- Closes the front end of a robot's welded sheet body, IP54, and carries its forward sensors.
- Datum: X = 0 on the outer face, Y = 0 in the middle, Z = 0 at the deck's top.
- Side panels: 2 mm aluminium, outer faces at Y ±98, ending at X -22.
- Top frame (upper face Z -8) and floor (underside Z -140): both end at X -2 and Y ±96, with 10 mm corners.
- Two M16 ultrasonic sensors at Y ±18, Z -53.
- A removable cover plate, with M3 screws at Y ±72, Z -91 and -129.
- A laser ranger behind the wall, with M3 screws at Y -55, Z -92 and -116. Between them, at Z -104, a window pane 26 wide, 15 high and 2 thick lies in the wall.
- Joined for good to its aluminium neighbours. 100 a year.

One strip of 2 mm 5052 makes the face and both corners. It bends well and welds to the aluminium panels. The corners have 10 mm inside radius, so the cap lies on the frame and floor. Its legs run back 22 mm and meet the side panels edge to edge, which puts the upright seams on flat sheet instead of in a corner. The height of 132 mm reaches from the frame's top to the floor's underside.

All openings are cut by laser in the flat. The sensors get 16.4 mm holes. The ranger's pane gets a 26.4 x 15.4 mm window and lies flush, as pane and wall are both 2 mm thick. The ranger's screws pass through 3.4 mm holes.

The cover plate must come off, and 2 mm of aluminium holds only four turns of an M3 thread. So its four holes are 4.2 mm, for clinch nuts. The cap is powder coated with the welded body.

The model, in CadQuery:

```python
"""Front cap."""

import cadquery as cq

WIDTH = 196
CORNER = 12
WALL = 2
DECK_T = 6
GASKET_GAP = 2
SHELL_TOP = -DECK_T - GASKET_GAP
FLOOR_Z = -140
CAP_WRAP = 22
SONARS = [(-18, -53), (18, -53)]
PLATE_Z = -110
PLATE_SCREWS = [(y, PLATE_Z + z) for y in (-72, 72) for z in (-19, 19)]
RANGER_AT = (-55, -104)
RANGER_PANE = (26, 15)
RANGER_SCREW = 12
CLEAR = {2.5: 2.9, 3: 3.4, 4: 4.5, 5: 5.5, 6: 6.6, 8: 9}
CLINCH_HOLE = {3: 4.2, 4: 5.4}


def rounded_block(depth, width, radius):
    """A block from the open back of the cap forward, with its front corners rounded."""
    return (
        cq.Workplane("XY", origin=(-CAP_WRAP, 0, FLOOR_Z))
        .box(depth, width, SHELL_TOP - FLOOR_Z, centered=(False, True, False))
        .edges("|Z and >X")
        .fillet(radius)
    )


RANGER_SCREWS = [(RANGER_AT[0], RANGER_AT[1] + s * RANGER_SCREW) for s in (-1, 1)]
fittings = [(PLATE_SCREWS, CLINCH_HOLE[3]), (RANGER_SCREWS, CLEAR[3])]
window = RANGER_PANE

part = rounded_block(CAP_WRAP, WIDTH, CORNER).cut(
    rounded_block(CAP_WRAP - WALL, WIDTH - 2 * WALL, CORNER - WALL)
)

for points, d in [(SONARS, 16.4), *fittings]:
    part = part.cut(cq.Workplane("YZ").pushPoints(points).circle(d / 2).extrude(-WALL))

part = part.cut(
    cq.Workplane("YZ")
    .center(*RANGER_AT)
    .rect(window[0] + 0.4, window[1] + 0.4)
    .extrude(-WALL)
    .edges("|X")
    .fillet(2)
)

result = part
```
